The back unit of an exoskeleton needs a chassis for battery, boards and covers; ten a year. Heights are up the back from the unit's foot, depths rearward from the crossbar it lies on.

- Crossbar: M4 threads at 70 and 200 (33 either side), 296 and 448 (34 either side). Cables enter its channel at 62 and rise out of it at 205, within 24 either side.
- Battery, 0.76 kg, 36 thick: slides in from the left between 78 and 190. Its socket on the right takes two M3 screws at 149 and 171, 19.5 deep.
- Boards on 8 mm posts: hole patterns 42 × 110 centred at 247 and 144 × 93 at 354; a sensor at 456, 22 either side.
- Covers: M4 screws from both sides at 66, 284 and 447, 17 deep, on faces 136 apart.

Light, please; it carries only these parts and knocks.

All mountings lie on one back face and two side faces, so a single folded sheet holds them. I use 5052-H32, 1.52 mm thick, because it takes a tight bend without cracking. Laser cutting places every hole in one set-up, and ten a year need no tool.

The back is 414 mm long. Its side flanges are 11 mm high for stiffness and rise to 24 mm only in 16 mm wide tabs at the cover screws. On the left there is no flange between 74 and 206 mm, so the battery slides straight in. On the right a taller tab carries its socket.

The sheet is too thin to tap, so posts and M4 nuts are pressed into plain holes. Two large windows save weight, and the lower one lets the cables up. A notch at the foot lets them down into the channel.

CAD program (FreeCAD, mm):

```python
"""Spine frame: x up the back from the unit's foot, y to the wearer's left, z rearward from the crossbar."""

import math
import FreeCAD as App
import Part
from FreeCAD import Vector

LEFT, RIGHT = 1, -1  # the wearer's sides, along y
CLEAR = {3: 3.4, 4: 4.5, 5: 5.5, 6: 6.6}  # ISO 273 medium
SPINE_SCREWS = [(33, 62), (33, 192), (34, 288), (34, 440)]
BACK_Z = -8
BACK_SEAM = 200  # the cover is printed in two lengths
BATTERY = (112, 132, 36)
BACK_SCREWS = (66, 284, 447)
BACK_SCREW_Z = 17
SPINE_T, SPINE_W, SPINE_SPAN, SPINE_RIB, SPINE_TAB, SPINE_NOTCH = 1.52, 136, (58, 472), 11, (16, 24), (75, 27)
POWER_BOARD_X = 247
POWER_HOLES = (42, 110)
CONTROLLER_X = 354
CONTROLLER_HOLES = (144, 93)
IMU, IMU_X = (28, 36, 12), 456


def paired(points):
    """Each point and its twin across the x axis."""
    return [(p[0], way * p[1]) for p in points for way in (1, -1)]


def grid(dx, dy, x=0.0, y=0.0):
    return [(x + i * dx / 2, y + j * dy / 2) for i in (-1, 1) for j in (-1, 1)]


def symmetric(half):
    """Corners (x, y, radius) of one half, closed by their mirror image across the x axis."""
    return [*half, *((x, -y, *r) for x, y, *r in reversed(half) if y)]


def outline(corners, plane=App.Placement()):
    """A face through corners (x, y) or (x, y, radius)."""
    spots, arcs, ends = [Vector(c[0], c[1], 0) for c in corners], [], []
    for k, here in enumerate(spots):
        r = corners[k][2] if len(corners[k]) > 2 else 0
        if not r:
            ends.append((here, here))
            arcs.append([])
            continue
        back, on = (spots[k - 1] - here).normalize(), (spots[(k + 1) % len(spots)] - here).normalize()
        half = back.getAngle(on) / 2
        reach = r / math.tan(half)
        middle = here + (back + on).normalize() * (r / math.sin(half) - r)
        ends.append((here + back * reach, here + on * reach))
        arcs.append([Part.Arc(ends[k][0], middle, ends[k][1]).toShape()])
    edges = []
    for k, arc in enumerate(arcs):
        edges += arc + [Part.LineSegment(ends[k][1], ends[(k + 1) % len(ends)][0]).toShape()]
    face = Part.Face(Part.Wire(edges))
    face.Placement = plane
    return face


def upright(y):
    """The plane at y that takes an outline's (x, y) to x and z."""
    return App.Placement(Vector(0, y, 0), App.Rotation(Vector(1, 0, 0), 90))


SPINE_HOLES = paired([(z, y) for y, z in SPINE_SCREWS])
POWER_POSTS = grid(*POWER_HOLES, POWER_BOARD_X)
CONTROLLER_POSTS = grid(*CONTROLLER_HOLES, CONTROLLER_X)
IMU_SCREWS = paired([(IMU_X, IMU[1] / 2 + 4)])
SPINE_FIXINGS = [(x - BACK_Z, y) for x, y in SPINE_HOLES]
SPINE_WINDOWS = [(193, 286, 26), (306, 436, 26)]  # the looms come up through the first
CLINCH_HOLE = {3: 4.2, 4: 5.4}
BATTERY_SOCKET, BATTERY_SOCKET_X, SOCKET_SCREW_PITCH, BATTERY_Z = (34, 9, 16), 160, 22, SPINE_T + BATTERY[2] / 2
SOCKET_SCREWS = [Vector(BATTERY_SOCKET_X + way * SOCKET_SCREW_PITCH / 2, -SPINE_W / 2, BATTERY_Z) for way in (1, -1)]


def spine_flanges(way):
    """Each flange's corners along the spine, from its bend to its edge. The right side has a tab for the battery's socket."""
    half, high = SPINE_TAB[0] / 2, SPINE_TAB[1]
    tab = lambda x, half=half, high=high: [(x - half, high, 3), (x + half, high, 3)]
    low, mid, top = BACK_SCREWS
    socket = [tab(BATTERY_SOCKET_X, BATTERY_SOCKET[0] / 2, BATTERY_Z + BATTERY_SOCKET[2] / 2)] * (way == RIGHT)
    return [tab(low), *socket, [(BACK_SEAM + 6, SPINE_RIB, 3), (mid - half, SPINE_RIB, 1), *tab(mid), (mid + half, SPINE_RIB, 1), (top - half, SPINE_RIB, 1), *tab(top)]]


SPINE_FOOT = [(SPINE_NOTCH[0], SPINE_NOTCH[1], 5), (SPINE_SPAN[0], SPINE_NOTCH[1], 3)]  # the looms go down into the crossbar's channel here

t, w, (start, end) = SPINE_T, SPINE_W / 2, SPINE_SPAN

plate = outline(symmetric([*SPINE_FOOT, (start, w - 2 * t), (end, w - 2 * t, 12)])).extrude(Vector(0, 0, t))
flanges = []
for way in (LEFT, RIGHT):
    for corners in spine_flanges(way):
        x0, x1 = corners[0][0], corners[-1][0]
        wall = outline([(x0, 2 * t), *corners, (x1, 2 * t)], upright(way * w))
        flanges.append(wall.extrude(Vector(0, -way * t, 0)))
        root = outline([(x0, 0), (x1, 0), (x1, t), (x0, t)], upright(way * (w - 2 * t)))
        flanges.append(root.revolve(Vector(0, way * (w - 2 * t), 2 * t), Vector(way, 0, 0), 90))
frame = plate.multiFuse(flanges).removeSplitter()

cuts = []
for x in BACK_SCREWS:  # through both flanges
    cuts.append(Part.makeCylinder(CLINCH_HOLE[4] / 2, SPINE_W, Vector(x, -w, BACK_SCREW_Z), Vector(0, 1, 0)))
for at in SOCKET_SCREWS:
    cuts.append(Part.makeCylinder(CLEAR[3] / 2, t, at, Vector(0, 1, 0)))
for x0, x1, y in SPINE_WINDOWS:
    cuts.append(outline(symmetric([(x0, y, 6), (x1, y, 6)])).extrude(Vector(0, 0, t)))
for x, y in SPINE_FIXINGS:
    cuts.append(Part.makeCylinder(CLEAR[4] / 2, t, Vector(x, y, 0)))
for x, y in POWER_POSTS + CONTROLLER_POSTS + IMU_SCREWS:
    cuts.append(Part.makeCylinder(CLINCH_HOLE[3] / 2, t, Vector(x, y, 0)))

result = frame.cut(cuts)
Part.show(result)
```
